- Carries a micro servo's motor, gear axles and position sensor.
- Datum: upper rim, z = 0; x from the case's centre; all axes at y = 0.
- Two covers, 20 × 8.4 mm at their rims with 0.8 mm walls, meet it at z = 0 and −8.3. Screws of 1 mm pass at (−8.8, −3) and (8.8, 3).
- Motor, 6 mm across: x = −6.14, front face at −3, with a 2.2 × 0.5 mm nose.
- Pin 0.6 mm: x = −3.2, foot at −2.35; its gear starts at −1.2.
- Pin 1 mm: x = 1, foot at −2.9; its 6.93 mm wheel starts at −1.1. Side load up to 15 N.
- Turning shaft 1.59 mm: x = 5.4, flange seat at −1.9; a 6.93 mm wheel on it starts at −0.1. Side load up to 18 N.
- Sensor below it: 6.2 mm round, top at −3.9, with a 3.6 mm wide tab reaching 4 mm toward −x.
- The finest teeth overlap by 0.25 mm.
- The upper cover meets the pins in its last 1.75 mm of travel.
- 50,000 yearly.

Everything here hangs on the axle centres. A moulding that is 0.1 mm out would take 40% of the finest teeth's overlap. So I mould the body in PA6-GF30, then drill and ream all four seats in one jig, within 0.02 mm of the small pin's seat.

A 0.8 mm deck divides a gear tray above from the motor's room below. Bosses on it bring the lowest gear on each pin and the shaft's flange to height. The drill point of the large pin's socket reaches 0.2 mm past the deck's underside, so a boss below closes it. A sleeve round the shaft reaches down to the sensor and makes the bearing 2 mm long.

The motor sits in a 6.16 mm bore, which leaves a glue gap. The sensor's pocket is 1.2 mm deep and follows its tab, with 0.08 mm all round for glue. The tab alone would let the housing turn 1.5° each way; the glue holds it still.

Two corner lugs stand 2.4 mm above the rim. They guide the cover before it reaches the pins. Two shorter pegs do the same for the lower cover.

CAD program (CadQuery, mm):

```python
"""Middle case."""

import math
import cadquery as cq

LENGTH, WIDTH, CORNER = 20, 8.4, 0.9
LOWER_SEAM, UPPER_SEAM = 8, 16.3
WALL, DRAFT = 0.8, 0.5  # thinner only beside wheels, motor and bores
EDGE_ROUND = 0.2
SEAM_BREAK = 0.08
WHEEL_ROOM = 7.2
SCREW_INSET = 1.2
SCREW_X, SCREW_Y = LENGTH / 2 - SCREW_INSET, WIDTH / 2 - SCREW_INSET
SCREWS = [(-SCREW_X, -SCREW_Y), (SCREW_X, SCREW_Y)]
FREE_CORNERS = [(-LENGTH / 2, WIDTH / 2), (LENGTH / 2, -WIDTH / 2)]  # the two corners that have no screw
COLUMN_D = 2.4
SCREW_CLEAR = 1.1
LUG_HIGH, LUG_REACH, LUG_CHAMFER, LUG_PLAY = 2.4, 3.2, 0.3, 0.06  # the lugs enter the cover before the pins do
PEG_HIGH, PEG_REACH = 0.8, 1.8
# Gears: module, teeth
MOTOR_PINION, WHEEL_1 = (0.12, 11), (0.12, 38)
PINION_1, WHEEL_2 = (0.15, 11), (0.15, 45)
PINION_4, OUTPUT_WHEEL = (0.22, 10), (0.22, 30)


def centres(pinion, wheel):
    return pinion[0] * (pinion[1] + wheel[1]) / 2


OUTPUT_X = 5.4
PIN_A_X = OUTPUT_X - centres(PINION_4, OUTPUT_WHEEL)
PIN_B_X = PIN_A_X - centres(PINION_1, WHEEL_2)
MOTOR_X = PIN_B_X - centres(MOTOR_PINION, WHEEL_1)
DECK_TOP, DECK_UNDER = -2.2, -3
RUN_FIT = 0.01
PRESS_FIT = 0.01
FOOT_PLAY = 0.03
LEAD_IN = 0.1
PIN_A_D = 1
PIN_A_Z = -2.9
PIN_A_BOSS = 2.4
PIN_B_D = 0.6
PIN_B_Z = -2.35
PIN_B_BOSS = 2
PIN_B_PRESS = 0.005
DECK_BORE = 1.6
GEAR_2_Z = -1.1  # z is the wheel's flat side
GEAR_1_Z, GEAR_1_LENGTH = 0.5, 1.7  # its pinion points down
MOTOR_D = 6
MOTOR_NOSE_D = 2.2
POT_Z = -3.9
POT_D = 6.2
POT_TAB_WIDTH = 3.6
POT_TAB_REACH = 4
POT_POCKET = 1.2
POT_LEDGE = 0.5
GLUE_GAP = 0.08
FLANGE_Z = -1.9
SHAFT_BOSS = 3.2
# Seats: x, z, d, end, cored; from the mouth at z to the end; those that are cored go right through
DECK_SEATS = [
    (OUTPUT_X, FLANGE_Z, DECK_BORE, POT_Z, 1.2),
    (PIN_A_X, GEAR_2_Z - FOOT_PLAY, PIN_A_D - PRESS_FIT, PIN_A_Z, 0),
    (PIN_B_X, GEAR_1_Z - GEAR_1_LENGTH - FOOT_PLAY, PIN_B_D - PIN_B_PRESS, PIN_B_Z, 0),
    (MOTOR_X, DECK_UNDER, MOTOR_NOSE_D + RUN_FIT, DECK_TOP, 1.8),
]
SLOPE = math.tan(math.radians(DRAFT))


def level(z):
    return cq.Workplane("XY", origin=(0, 0, z))


def rounded_rect(length, width, radius):
    return cq.Sketch().rect(length, width).vertices().fillet(radius).reset()


def case_plan(inset=0):
    return rounded_rect(LENGTH - 2 * inset, WIDTH - 2 * inset, max(CORNER - inset, 0.3))


def room_plan(inset=WALL):
    """The inside of the case, between its two screw columns."""
    # A circle round each screw, run out to the case's corner
    d = COLUMN_D
    corners = [(x + math.copysign(d, x), y + math.copysign(d, y)) for x, y in SCREWS]
    return case_plan(inset).push(corners).face(rounded_rect(3 * d, 3 * d, d / 2), mode="s").reset()


def corner_plan(reach):
    """What fits inside the neighbouring case at the two free corners."""
    return case_plan(WALL + LUG_PLAY).push(FREE_CORNERS).rect(2 * reach, 2 * reach, mode="i").reset()


def drill_point(d):
    return d / 2 / math.tan(math.radians(59))


def seat_hole(seat, moulded=False):
    """As finished: a through bore, or a socket that ends in the drill's point. As moulded: its lead-in, and the smaller bore of one that goes through."""
    x, z, d, end, cored = seat
    r, way = d / 2, math.copysign(1, end - z)
    if moulded:
        core = cored / 2 or r - LEAD_IN
        neck = z + way * (r + LEAD_IN - core)
        wall = [(r + LEAD_IN, z), (core, neck), *([(core, end), (0, end)] if cored else [(0, neck)])]
    else:
        wall = [(r, z), (r, end), (0, end + (0 if cored else way * drill_point(d)))]
    return (
        cq.Workplane("XZ", origin=(x, 0, 0))
        .polyline([(0, z), *wall])
        .close()
        .revolve(360, (0, 0), (0, 1))
    )


rim = LOWER_SEAM - UPPER_SEAM
deep = DECK_UNDER - rim

case = (
    level(rim)
    .placeSketch(case_plan())
    .extrude(-rim, taper=DRAFT)
    .faces("<Z or >Z")
    .edges()
    .chamfer(SEAM_BREAK)
)

# Tray for the gears, with its flanks relieved for the wheels, and two corner lugs that enter the cover
reliefs = cq.Sketch().push([(PIN_A_X, 0), (OUTPUT_X, 0)]).circle(WHEEL_ROOM / 2).reset().clean()
case = case.cut(level(DECK_TOP).placeSketch(room_plan(WALL + LUG_PLAY)).extrude(-DECK_TOP))
case = case.cut(level(DECK_TOP).placeSketch(reliefs).extrude(-DECK_TOP))
lugs = (
    corner_plan(LUG_REACH)
    .push([(MOTOR_X, 0)])
    .face(rounded_rect(LENGTH + 2 * MOTOR_X - 4 * WALL, WIDTH - 4 * WALL, EDGE_ROUND), mode="s")
    .push([(OUTPUT_X, 0)])
    .circle(WHEEL_ROOM / 2 + LUG_PLAY, mode="s")
    .reset()
    .clean()
)
cover_room = (
    level(0)
    .placeSketch(case_plan(WALL + LUG_PLAY))
    .extrude(LUG_HIGH, taper=DRAFT)
    .faces(">Z")
    .edges()
    .chamfer(LUG_CHAMFER - LUG_PLAY)
)
case = case.union(level(DECK_TOP).placeSketch(lugs).extrude(-DECK_TOP))
case = case.union(level(0).placeSketch(lugs).extrude(LUG_HIGH).intersect(cover_room))

# Bosses on which the sensor shaft and gears 2 and 1 stand
for (x, z, *_), d in zip(DECK_SEATS, (SHAFT_BOSS, PIN_A_BOSS, PIN_B_BOSS)):
    high = z - DECK_TOP
    case = case.union(
        cq.Workplane(obj=cq.Solid.makeCone(d / 2 + high * SLOPE, d / 2, high, cq.Vector(x, 0, DECK_TOP)))
    )

# Room under the deck, beside the motor's holder, with a keyed pocket for the potentiometer
room = (
    room_plan()
    .push(FREE_CORNERS)
    .rect(2 * PEG_REACH, 2 * PEG_REACH, mode="s")
    .push([(MOTOR_X, 0)])
    .circle(MOTOR_D / 2 + WALL, mode="s")
    .push([(MOTOR_X + MOTOR_D / 2 - 0.5 - MOTOR_D, 0)])
    .rect(2 * MOTOR_D, WIDTH, mode="s")
    .reset()
    .clean()
)
pot_block = (
    cq.Workplane("XY")
    .box(LENGTH, WIDTH, DECK_UNDER - POT_Z + POT_POCKET, centered=(False, True, False))
    .translate((OUTPUT_X - POT_D / 2, 0, POT_Z - POT_POCKET))
)
case = case.cut(level(rim).placeSketch(room).extrude(deep, taper=DRAFT).cut(pot_block))
pot_plan = (
    cq.Sketch()
    .push([(OUTPUT_X, 0)])
    .circle(POT_D / 2 + GLUE_GAP)
    .push([(OUTPUT_X - (POT_TAB_REACH + GLUE_GAP) / 2, 0)])
    .rect(POT_TAB_REACH + GLUE_GAP, POT_TAB_WIDTH + 2 * GLUE_GAP)
    .reset()
    .clean()
)
case = case.cut(level(POT_Z - POT_POCKET).placeSketch(pot_plan).extrude(POT_POCKET))

# Under the deck, a boss for pin A's socket, and a groove that frees the sensor shaft's bearing
case = case.union(
    level(POT_Z)
    .center((PIN_A_X + OUTPUT_X) / 2, 0)
    .slot2D(OUTPUT_X - PIN_A_X + PIN_A_BOSS, PIN_A_BOSS)
    .extrude(DECK_UNDER - POT_Z)
)
case = case.cut(
    level(POT_Z)
    .center(OUTPUT_X, 0)
    .circle(POT_D / 2 - POT_LEDGE)
    .circle(SHAFT_BOSS / 2)
    .extrude(DECK_UNDER - POT_Z)
)
motor_r = MOTOR_D / 2 + GLUE_GAP
for widening, high in ((deep * SLOPE, deep), (1.5 * LEAD_IN, 4 * LEAD_IN)):
    case = case.cut(
        cq.Workplane(obj=cq.Solid.makeCone(motor_r + widening, motor_r, high, cq.Vector(MOTOR_X, 0, rim)))
    )

# Two corner pegs that enter the lower case
case = case.union(level(rim - PEG_HIGH).placeSketch(corner_plan(PEG_REACH)).extrude(PEG_HIGH))
case = case.faces("<Z").edges().chamfer(1.5 * LEAD_IN)

# The seats as moulded, and holes for the screws
for seat in DECK_SEATS:
    case = case.cut(seat_hole(seat, moulded=True))
case = case.cut(level(rim).pushPoints(SCREWS).circle(SCREW_CLEAR / 2).extrude(-rim))

for seat in DECK_SEATS:
    case = case.cut(seat_hole(seat))

result = case
```
